Wind from the front can blow out a griddle's burners through the gap under its cooking plate. A screen fixed under the plate is to close that gap.

Datum: middle of the plate's underside, at the case's front edge; x right, y rearward, z up (mm).

- Below the gap lies a flat sheet, top face z = -27.8, from y = 0 to 42.
- The case's side flanges, top face z = -27, reach inward to x = ±255.
- To unlock, the plate tilts 0.8° about a line at y = 59, z = -27, front edge down, and slides 10 forward. The screen must not touch.
- Plate: 3 mm steel at up to 300 °C, pressed with up to 150 N. Extra stiffness near its front is welcome.
- 150,000 a year, one per griddle.

A single upright sheet would screen the wind but stiffen the plate only about half as much as two and be awkward to hold for welding. I use an inverted channel, 14 wide, whose flat back lies on the plate and whose two webs hang down. Wind has to pass two edges, and the plate gains a stiff section near its front.

The webs are 26 deep and leave 1.8 mm above the sheet below. With the channel's front at y = 18, unlocking lowers it by 41 x sin 0.8° = 0.6 mm, so it stays clear. It also stays over the sheet when the plate slides forward. At 505 long it ends 2.5 mm short of each side flange.

The material is 1 mm DC01, which folds and welds easily; zinc would burn off at the welds. It is made in a progressive die and oiled with the plate. The lower corners are rounded by 5 mm for the hands that clean it. Two 4 mm holes locate it in the welding jig.

The model, in CadQuery:

```python
"""Wind strip. Its origin is the middle of its front face's top, which lies at y = 18 from the brief's datum."""

import cadquery as cq

BEND_R = 1  # inside radius
STRIP_L = 505
STRIP_W = 14
STRIP_H = 26
STRIP_T = 1

inside = (
    cq.Workplane("XY", origin=(0, STRIP_T, -STRIP_H))
    .box(STRIP_L, STRIP_W - 2 * STRIP_T, STRIP_H - STRIP_T, centered=(True, False, False))
    .edges("|X and >Z")
    .fillet(BEND_R)
)

strip = (
    cq.Workplane("XY", origin=(0, 0, -STRIP_H))
    .box(STRIP_L, STRIP_W, STRIP_H, centered=(True, False, False))
    .edges("|X and >Z")
    .fillet(BEND_R + STRIP_T)
    .cut(inside)
    .edges("|Y and <Z")
    .fillet(5)
)

holes = (
    cq.Workplane("XY")
    .pushPoints([(s * (STRIP_L / 2 - 30), STRIP_W / 2) for s in (-1, 1)])
    .circle(4 / 2)
    .extrude(2 * STRIP_T, both=True)
)
strip = strip.cut(holes)  # for the welding jig

result = strip
```
